A cable box in the side of a welding robot's lower arm must be closed after wiring, and opened again for service. Take the lower left screw as datum.

- The arm has four M5 threads, 10 mm deep, at 0 and 144 across and at 0 and 81 up.
- The opening runs from 2 left to 146 right and from 1 below to 86 up, with screw bosses filling its corners.
- Its flat rim reaches 10 left, 154 right, 94 up and 12 below.
- A 46 mm wide slot, through which the cables leave, breaks the lower edge, centred 94 across.
- Inside, a cable clamp comes to 0.5 mm below the rim.
- Spatter, dust and the odd knock; no working load.
- One per robot, 400 a year.

With a clamp only 0.5 mm under the rim, nothing may stand inwards, so a flat plate is the right shape. Steel DC01, 2 mm thick, stays flat over the 148 × 87 mm opening and shrugs off spatter. It is laser cut, tumbled to take off the burr, and powder coated.

The plate is 160 × 98 mm, so it overlaps the opening all round, except at the cable slot, and stays within the rim. Corners of 7 mm radius follow the screw bosses and leave no sharp point to catch a sleeve.

Four 5.5 mm holes take M5 screws with room for the casting's tolerance. Their centres lie 8 to 9 mm from the edges, enough for an 8.5 mm head to bear fully on the sheet.

The model, in CadQuery:

```python
"""Root side cover, seen from outside. The brief's datum, the lower left screw, is at x = -100, y = 153; the face on z = 0 lies on the rim."""

import cadquery as cq


def grid(us, vs):
    return [(u, v) for u in us for v in vs]


SHEET = 2
CLEAR = {3: 3.4, 4: 4.5, 5: 5.5, 6: 6.6, 8: 9, 10: 11, 12: 13.5, 16: 18}
ROOT_COVER, ROOT_SCREWS = (-108, 52, 145, 243, 7), grid((-100, 44), (153, 234))

u0, u1, v0, v1, r = ROOT_COVER

result = (
    cq.Workplane("XY")
    .moveTo((u0 + u1) / 2, (v0 + v1) / 2)
    .rect(u1 - u0, v1 - v0)
    .extrude(SHEET)
    .edges("|Z")
    .fillet(r)
    .faces(">Z")
    .workplane(origin=(0, 0, 0))
    .pushPoints(ROOT_SCREWS)
    .hole(CLEAR[5])
)
```
